A laboratory instrument stands on a hollow plinth whose front, top and rear are one folded 2 mm stainless sheet, 450 mm deep, reaching from 12 to 118 mm above the bench, with 12 mm bevels along its upper front and rear edges. This part closes one open end, flush with the sheet's edge, and is joined to it for good. Below it lies a removable 2 mm floor, top face 14 mm above the bench, which carries the feet; two M4 screws come up through it 11 mm inside the outer end face, 90 and 360 mm from the front. Half of a 35 kg instrument, about 170 N, passes through each end into the floor. Spilt water and 70% ethanol reach it, and 600 are needed a year.

The end has to fill the folded profile and give the floor something to screw to. One piece of 2 mm 304 sheet does both: laser cut, with a single bend. It matches the plinth, so it welds to it without trouble and stands up to ethanol.

The wall is 445.4 mm long, to stand between the front and rear sheets, and its top corners follow the bevels. It ends under the plinth's top sheet, where the weld runs. The room between the sheets is 450 - 2 x 2 = 446 mm, but a folded sheet easily comes out a few tenths narrow, and a wall of the full 446 mm would then jam. So every edge that meets the folded sheet stands back by 0.3 mm; the weld bridges the gap.

At the bottom an 18 mm flange turns inward and lies on the floor, so the 170 N goes down by contact and the screws only hold the floor up. Fewer than three thread turns in 2 mm sheet would strip soon, so the flange has 5.4 mm holes for M4 clinch nuts. At 11 mm from the outer face their edges stay 4.3 mm clear of the bend and 4.3 mm from the flange's free edge.

The model, in OpenSCAD:

```openscad
// Plinth side. x = 0 is the outer end face, with the inside towards -x;
// y = 0 is midway between the plinth's front and rear; z = 0 is the bench.
// The deck is the plinth's folded sheet.

$fn = 96;

WIDTH = 350;
FLOOR_Z = 12;
DECK_Z = 118;
BEVEL = 12;
DEPTH = 450;
T = 2;
BEND_R = 2;
FLANGE = 18;
PLAY = 0.3;  // to the folded sheet; the weld bridges it
FLOOR_SCREW_X = 164;
FLOOR_SCREW_YS = [90, DEPTH - 90];
CLINCH_4 = 5.4;
DECK_PATH = [[0, FLOOR_Z], [0, DECK_Z - BEVEL], [BEVEL, DECK_Z], [DEPTH - BEVEL, DECK_Z], [DEPTH, DECK_Z - BEVEL], [DEPTH, FLOOR_Z]];
eps = 0.01;


// The room inside a bent sheet.
module inside() {
    offset(r = BEND_R) offset(delta = -BEND_R - T) children();
}


// Section of a bent sheet, whose metal lies within the outline.
module folded() {
    difference() {
        offset(r = BEND_R + T) offset(delta = -BEND_R - T) children();
        inside() children();
    }
}


// The room under the deck, less the play, open downwards: its legs run on below the flange.
module lining() {
    inside() offset(delta = -PLAY) polygon(concat(DECK_PATH, [[DEPTH, 0], [0, 0]]));
}


module holes(d, depth, places) {
    for (p = places)
        translate([p.x, p.y, p.z - depth - eps])
            cylinder(d = d, h = depth + 2 * eps);
}


difference() {
    intersection() {
        // wall and flange, both longer than needed
        rotate([90, 0, 0])
            linear_extrude(DEPTH, center = true)
                folded()
                    translate([-2 * FLANGE, FLOOR_Z + T])
                        square([2 * FLANGE, DECK_Z]);
        // trimmed to the flange's width and to the room under the deck
        translate([0, -DEPTH / 2, 0])
            rotate([90, 0, 90])
                linear_extrude(2 * FLANGE, center = true)
                    lining();
    }
    holes(CLINCH_4, T, [for (y = FLOOR_SCREW_YS) [FLOOR_SCREW_X - WIDTH / 2, y - DEPTH / 2, FLOOR_Z + 2 * T]]);
}
```
